A sheet-steel heat shield hangs beside a cast tractor body, next to a welding arc. Two supports, one per screw, must hold it off the body so that air can rise behind it. That makes 600 a year.

The datum is the body's side face where it is widest. Each support stands on a milled seat 4.5 mm below that face, in a round recess 14 mm across, with an M5 thread at its centre. The shield is 1.5 mm thick and has 5.5 mm holes; the M5 screw passes through it and through the support. I want at least 10 mm of air between side face and shield, but not much more, because the torch comes close on that side. The support sees only the screw's clamping force and some knocks.

The support has to reach from the sunk seat to the shield: 4.5 mm of recess plus at least 10 mm of air. A length of 15 mm gives 10.5 mm of air and wastes no room on the torch's side.

A plain tube is enough, since the M5 screw does the holding. It is 12 mm across, so it drops into the 14 mm recess with 1 mm to spare all round, and gives the thin sheet a broad face to be clamped on. The bore is 5.5 mm, clear of the screw.

I turn it from aluminium bar, which cuts fast and doesn't rust beside the arc. The ends are alike and lightly chamfered, so either may go inward.

The part in build123d (millimetres):

```python
"""Long spacer. z = 0 is the end on the seat, 4.5 mm below the body's side face; z points out to the shield."""

from math import hypot
from build123d import *

CLEAR = {3: 3.4, 4: 4.5, 5: 5.5, 6: 6.6, 8: 8.5}
LEAD_IN = 0.5
SPACER_D = 12
LONG_SPACER_L = 15


def outline(points, plane=Plane.XY):
    return Face(Wire.make_polygon([plane.from_local_coords(p) for p in points]))


def spin(points, plane=Plane.XY, mode=Mode.ADD):
    """Revolves (diameter, z) points about the plane's z axis."""
    points = [p for p, before in zip(points, [points[-1], *points]) if hypot(p[0] - before[0], p[1] - before[1]) > 1e-6]
    return revolve(outline([(d / 2, 0, z) for d, z in points], plane), Axis(plane.origin, plane.z_dir), mode=mode)


def stepped(z0, steps, bore=0, edge=LEAD_IN):
    """A turned piece from z0 through (diameter, z at its end) steps, its outer edges and its bore chamfered."""
    points, ds = [], [bore, *(d for d, _ in steps), bore]
    for before, (d, z1), after, z in zip(ds, steps, ds[2:], [z0, *(z for _, z in steps)]):
        points += [(d - 2 * edge, z), (d, z + edge)] if d - before > 4.5 * edge else [(d, z)]
        points += [(d, z1 - edge), (d - 2 * edge, z1)] if d - after > 4.5 * edge else [(d, z1)]
    mouth = 0.3 * bool(bore)
    spin([(bore, z0 + mouth), (bore + 2 * mouth, z0), *points, (bore + 2 * mouth, z1), (bore, z1 - mouth)])


length = LONG_SPACER_L
screw = 5

with BuildPart() as spacer:
    stepped(0, [(SPACER_D, length)], CLEAR[screw])

result = spacer.part
```
